This contact sits under a circuit board and receives one blade of a plug-in solenoid coil. Take the first solder hole as x = 0, with x toward the coil; heights are measured down from the board's underside. All sizes are in mm.

- The board is 1.6 thick, with two 1.3 holes at x = 0 and x = 2.5.
- The blade is 1 thick and 2.4 wide, lies flat at a depth of 4, and arrives along x. Its tip stops at x = 7.5.
- The box floor is at a depth of 10.2. An insulating sleeve round the blade, 5 in diameter, comes in through the end wall as far as x = 13.5.
- The blade is guided only by the coil's fit, so it may arrive a few tenths high, low or sideways.
- Mains voltage; 0.74 A at switch-on and 0.22 A held.
- The coil is changed only a few times in the valve's life, without opening the box.
- 80,000 are needed a year.

A tuning fork, stamped flat from 0.6 mm phosphor bronze, needs no bending and grips the blade by its thickness. The blade's 2.4 mm width lies across the thin fork, so sideways error does not matter. The mouth opens to 2 mm, which leaves 0.5 mm above and below the blade.

The tines close to 0.6 mm at x = 11.2 to 11.8, about 4 mm behind the blade's tip. A 1 mm blade therefore spreads each tine by 0.2 mm. Each is about 11.5 mm long and 1 mm deep, which gives roughly 2 N of contact force and 200 MPa at the root, well within what spring-hard bronze stands. A blade that sits 0.3 mm high or low spreads one tine by 0.5 mm, to about 5 N and 500 MPa, and leaves the other 0.1 mm clear. One tine carries the current easily, but 500 MPa is close to the 550 MPa or so at which this bronze yields.

A foot holds the fork's centre 4 mm below the board, with at least 1.25 mm between it and the upper tine, so the tine can move. Two legs, 1 mm wide, keep the fork from turning and stand 1 mm through the board for solder. Tin plating helps the soldering.

The part in CadQuery (millimetres):

```python
"""Fork socket. A tuning-fork contact along x, with the coil's blade on y = 0; its tines stand 0.2 closer than the blade on each side.

The fork's back is at x = 0, so the first solder hole is at x = 2; y points up, and the board's underside is at y = 4.
"""

import cadquery as cq

BODY_H = 46.5
AXIS_H = 24
PIN_H = 32
PIN_T = 1
BOARD_H = 12.7
BOARD_T = 1.6
FORK_T = 0.6
FORK_LEGS = (2, 4.5)
BOX_GAP = 0.8
CAP_T = 2
AXIS_Z, BOX_Z = CAP_T + AXIS_H, CAP_T + BODY_H + BOX_GAP
PIN_Z = AXIS_Z + PIN_H
BOARD_Z = BOX_Z + BOARD_H

r, seat = PIN_T / 2, BOARD_Z - PIN_Z
fork = (
    cq.Workplane("XY")
    .polyline([(0, 0), (2, 0), (2, 0.4), (9, r + 0.2), (12, r + 0.2), (13.2, r - 0.2), (13.8, r - 0.2), (14.8, r + 0.5), (14.8, r + 1.1),
               (9, r + 1.1), (2, 1.5), (0, 1.5)])
    .close()
    .extrude(FORK_T)
    .mirror("XZ", union=True)
)
arm = (
    cq.Workplane("XY")
    .polyline([(0, 0), (2, 0), (2, seat - 1.2), (5.5, seat - 1.2), (5.5, seat), (0, seat)])
    .close()
    .extrude(FORK_T)
)
legs = (
    cq.Workplane("XY")
    .pushPoints([(x, seat) for x in FORK_LEGS])
    .box(1, BOARD_T + 1, FORK_T, centered=(True, False, False))
)

result = fork.union(arm).union(legs)
```
